- This foot joins one leg of a tubular frame to the plastic deck of a survey catamaran. The hull hangs on the frame when the boat stands on its trolley.
- Datum: the leg's axis, on the deck.
- Above: a stainless tube, 20 mm outside, stands square to the deck.
- Below: 5 mm of plastic deck, then a metal plate 25 × 76 mm with two M8 threads at ±27 mm fore and aft.
- Screw heads are 14 mm across.
- Load: up to 0.44 kN of pull along the leg in a 2 g bump.
- Room: the deck is flat for 18 mm outboard of the axis.
- Salt water and spray; people handle the frame.
- 320 a year.

The pull runs from the tube through the foot to two screws, so the foot is a short beam. I cut it from 6.35 mm stainless 316 plate, which welds to the leg and stands salt water.

Each screw takes 220 N, 17 mm from the tube's face. Over a 26 mm width that gives 220 × 17 / 175 mm³ = 21 MPa, far below yield. The outline, 26 × 76 mm, covers the plate under the deck, so the plastic is clamped between two nearly equal faces. It also keeps 5 mm inside the flat part of the deck.

The 9 mm holes give the M8 screws some play for a welded frame. Between tube and screw head 10 mm stays free for the weld. The corners are rounded to 8 mm because people handle the frames.

The part in CadQuery (millimetres):

```python
"""Frame foot."""

import cadquery as cq

T63 = 6.35
FOOT, FOOT_SPAN, FOOT_T = (26, 76), 54, T63
SIDES = (1, -1)


def plate(size, radius, thickness, *holes):
    """A rectangular plate; each of holes is (diameter, points)."""
    piece = (
        cq.Workplane("XY")
        .box(*size, thickness, centered=(True, True, False))
        .edges("|Z")
        .fillet(radius)
    )
    for d, points in holes:
        piece = piece.cut(
            cq.Workplane("XY").pushPoints(points).circle(d / 2).extrude(thickness)
        )
    return piece


FOOT_HOLES = [(0, s * FOOT_SPAN / 2) for s in SIDES]

result = plate(FOOT, 8, FOOT_T, (9, FOOT_HOLES))
```
